- Lets the owner test a safety valve: turned anticlockwise, it lifts the valve's stem by 1 to 2 mm, then lets it snap shut.
- Datum: centre of the spring cover's top face, z up.
- Cover: 26.6 mm across down to z = −4.8, where a 32.5 mm housing begins. On top are four ramps, 90° apart, between radii 10.6 and 12.8 mm. Each rises 2.5 mm over 22°, then drops; the first starts at 34°.
- Stem: 4 mm, ending at z = 5.2. A retainer on it, 11.5 mm across, has its underside at z = 2.7. At rest the knob must not touch it. Both rise 3.5 mm when the valve blows.
- Cap: 17.9 mm across, 5 mm deep, top at z = 10.2, hollow from below with skirt and top 0.8 mm thick, with a snap bead of 18.6 mm whose upper edge is 1.6 mm above the cap's foot.
- A neighbouring fitting leaves 18.5 mm of radius.
- Stem force 57 N, torque at most 1 N m.
- 100,000 a year, in warning red.

Four noses, 1.8 mm wide with rounded tips, stand on the cover between the ramps. Four of them share the 57 N and keep the knob level as it climbs.

The floor under the retainer is at z = 1.9, so 0.8 mm of the ramps' 2.5 mm is play and 1.7 mm is lift. The play leaves the whole spring force on the seat at rest.

The grip is 31.4 mm across with 40 flutes, 0.5 mm deep. A 27.2 mm bore runs over the cover with 0.3 mm to spare all round.

The cap's recess has four catches, 4 mm wide. Under each is a window open downward, through which the mould's core reaches, so the catches need no slides.

Red PA6 is tough enough for the catches, which stand firm on the recess's wall while the cap's thin skirt bends and snaps in. The walls are near 1.8 mm and the piece is injection moulded in an open-and-shut tool.

The model, in CadQuery:

```python
"""Knob. Its origin is the centre of its lower rim, 4.3 mm below the brief's datum; z is up in both."""

from math import degrees, radians, tan
import cadquery as cq

DRAFT = tan(radians(0.6))  # of the mouldings
SOCKET_TOP = 46
HOUSING_H = 35
ROOM_FLOOR = 7.5
SEAT_R = 1
RUBBER_FLOOR = 2
BITE = 0.3
DISC_H = 15.9
STEM_D = 4
LIFT = 3.5
RING_ROOF = 1.2
COVER_H = 9
RAMPS = 4
KNOB_D, KNOB_H, FLANGE_D, FLANGE_H, KNOB_GAP = 31.4, 14.5, 32.4, 2, 0.5
FLUTES, FLUTE_R, FLUTE_DEPTH = 40, 0.85, 0.5
KNOB_BORE, KNOB_WALL, WELL_D, WELL_FLOOR, NOSE_W = 27.2, 1.8, 12.6, 6.2, 1.8
PLUG_D = 18
PLUG_H = 5
BEAD = 0.35
BEAD_Z = 1.6
BEAD_PLAY = 0.25
CATCHES, CATCH_W, CATCH_WINDOW, CATCH_LEAD = 4, 4, 1.4, 1.5  # each catch stands over a window, so that it is no undercut
SEAT_Z = ROOM_FLOOR + SEAT_R
RUBBER_Z = SOCKET_TOP + SEAT_Z - BITE
DISC_Z = RUBBER_Z + RUBBER_FLOOR
COVER_Z = DISC_Z + DISC_H + LIFT + RING_ROOF
KNOB_Z = SOCKET_TOP + HOUSING_H + KNOB_GAP
CATCH_ANGLE = degrees(CATCH_W / (PLUG_D / 2 + BEAD))


def outline(*points):
    """A sketch through the points; a point's third number rounds its corner."""
    sketch = cq.Sketch().face(cq.Wire.makePolygon([cq.Vector(p[0], p[1], 0) for p in points], close=True))
    for x, y, radius in (p for p in points if len(p) == 3):
        sketch = sketch.vertices(cq.selectors.NearestToPointSelector((x, y, 0))).fillet(radius).reset()
    return sketch


def catch_windows():
    """The room under the knob's catches, which is open downward."""
    depth = BEAD_Z + BEAD_PLAY + KNOB_WALL + 1
    spread = 2 * depth * tan(radians(1))
    window = (
        cq.Workplane("XY", origin=(PLUG_D / 2 + BEAD - CATCH_WINDOW / 2 + 0.05, 0, KNOB_H - PLUG_H + BEAD_Z + BEAD_PLAY))
        .rect(CATCH_WINDOW, CATCH_W + 0.4)
        .workplane(offset=-depth)
        .rect(CATCH_WINDOW + spread, CATCH_W + 0.4 + spread)
        .loft(ruled=True)
    )
    return cq.Workplane("XY").polarArray(0, 45, 360, CATCHES).eachpoint(window.val(), True)


hole, roof, well_r, recess = STEM_D / 2 + 0.15, KNOB_H - KNOB_WALL, WELL_D / 2 + 1.3, PLUG_D / 2 + BEAD
nose_z, step = COVER_Z + COVER_H - KNOB_Z, KNOB_H - PLUG_H

profile = outline(
    (KNOB_BORE / 2, 0), (FLANGE_D / 2, 0), (FLANGE_D / 2, FLANGE_H, 0.3), (KNOB_D / 2, FLANGE_H), (KNOB_D / 2 - DRAFT * KNOB_H, KNOB_H, 1.5),
    (recess + 0.05, KNOB_H), (recess, step), (WELL_D / 2, step), (WELL_D / 2 - 0.1, WELL_FLOOR, 0.3), (hole, WELL_FLOOR),
    (hole, WELL_FLOOR - KNOB_WALL), (well_r - 0.1, WELL_FLOOR - KNOB_WALL, 1), (well_r, step - KNOB_WALL, 0.4),
    (recess + KNOB_WALL - 0.1, step - KNOB_WALL, 1), (recess + KNOB_WALL, roof, 0.6), (KNOB_BORE / 2 - DRAFT * roof, roof, 0.6),
)
knob = cq.Workplane("XZ").placeSketch(profile).revolve(360, (0, 0, 0), (0, 1, 0))

flute = cq.Solid.makeCone(FLUTE_R, FLUTE_R + DRAFT * KNOB_H, KNOB_H, pnt=cq.Vector(0, 0, FLANGE_H))
knob = knob.cut(cq.Workplane("XY").polarArray(KNOB_D / 2 + FLUTE_R - FLUTE_DEPTH, 0, 360, FLUTES).eachpoint(flute, True))

# the noses that ride on the ramps
nose = (
    cq.Workplane("YZ")
    .workplane(offset=recess + 0.6)
    .placeSketch(outline((-NOSE_W / 2, nose_z, 0.8), (NOSE_W / 2, nose_z, 0.8), (NOSE_W / 2 + 0.1, roof + 0.5), (-NOSE_W / 2 - 0.1, roof + 0.5)))
    .extrude(KNOB_BORE / 2 - recess - 0.2)
)
knob = knob.union(cq.Workplane("XY").polarArray(0, 0, 360, RAMPS).eachpoint(nose.val(), True))

catch = (
    cq.Workplane("XZ")
    .polyline([(PLUG_D / 2, step), (recess + 0.5, step), (recess + 0.5, KNOB_H), (recess, KNOB_H), (PLUG_D / 2, KNOB_H - CATCH_LEAD)])
    .close()
    .revolve(CATCH_ANGLE, (0, 0, 0), (0, 1, 0))
)
knob = knob.union(cq.Workplane("XY").polarArray(0, 45 - CATCH_ANGLE / 2, 360, CATCHES).eachpoint(catch.val(), True))
knob = knob.cut(catch_windows())

result = knob
```
